In a motor's holding brake, springs push a lined disc against a fixed plate; this is that plate, 4,000 a year. The lining ring that rubs on it is 90 mm outside and 74 inside.

Three posts, 8 mm across, hold it at 60°, 180° and 300° on a 99 mm circle, each with an M4 screw through the plate. A toothed hub, 52 mm across, turns in its middle. All this sits in a casting with a bore of about 115 mm.

The springs press with 594 N, and this side takes half the brake's torque, about 10 N m. The face must stay flat and wear little, since the air gap is only 0.2 mm and is set without shims. Lining dust and 130 °C are normal.

Wear and flatness matter more here than strength. I laser-cut the plate from S235, case-harden it and grind both faces to 3.8 mm. The hard skin resists the lining, and grinding takes out the distortion from hardening, so no shims are needed.

The ring is 94 mm outside and 68 inside. It overlaps the lining by 2 mm outside and 3 inside, so no worn step forms at its edges, and it clears the hub by 8 mm all round.

Three lugs 12 mm wide reach out to the posts, with 4.5 mm holes for the M4 screws. Each lug carries 200 N. From the post to the lining's edge the lever is 4.5 mm, so bending is 900 / 29 = 31 MPa. Fillets of 3 mm join lugs and ring. The lugs end 55.5 from the axis, inside the casting.

The part in CadQuery (millimetres):

```python
"""Counterplate."""

from math import cos, hypot, radians, sin
import cadquery as cq

CLEAR = {2: 2.4, 3: 3.4, 4: 4.5, 5: 5.5, 8: 9}
BRAKE_PCD = 99
COUNTER_T = 3.8
COUNTER_ID = 68
LINING_OD = 90
LUG_W = 12


def polar(r, angle):
    return r * cos(radians(angle)), r * sin(radians(angle))


def circle_of(pcd, count, start=0):
    return [polar(pcd / 2, start + k * 360 / count) for k in range(count)]


SPACER_HOLES = circle_of(BRAKE_PCD, 3, 60)

lugs = (
    cq.Workplane("XY")
    .polarArray(BRAKE_PCD / 2 - 4, 60, 360, 3)
    .slot2D(8 + LUG_W, LUG_W)
    .extrude(COUNTER_T)
)

plate = (
    cq.Workplane("XY")
    .circle(LINING_OD / 2 + 2)
    .extrude(COUNTER_T)
    .union(lugs)
)

# inner corners, where the lugs meet the disc
plate = (
    plate.edges("|Z")
    .filter(lambda e: hypot(e.Center().x, e.Center().y) < LINING_OD / 2 + 3)
    .fillet(3)
)

plate = (
    plate.faces(">Z")
    .workplane(origin=(0, 0, 0))
    .hole(COUNTER_ID)
    .faces(">Z")
    .workplane(origin=(0, 0, 0))
    .pushPoints(SPACER_HOLES)
    .hole(CLEAR[4])
)

result = plate
```
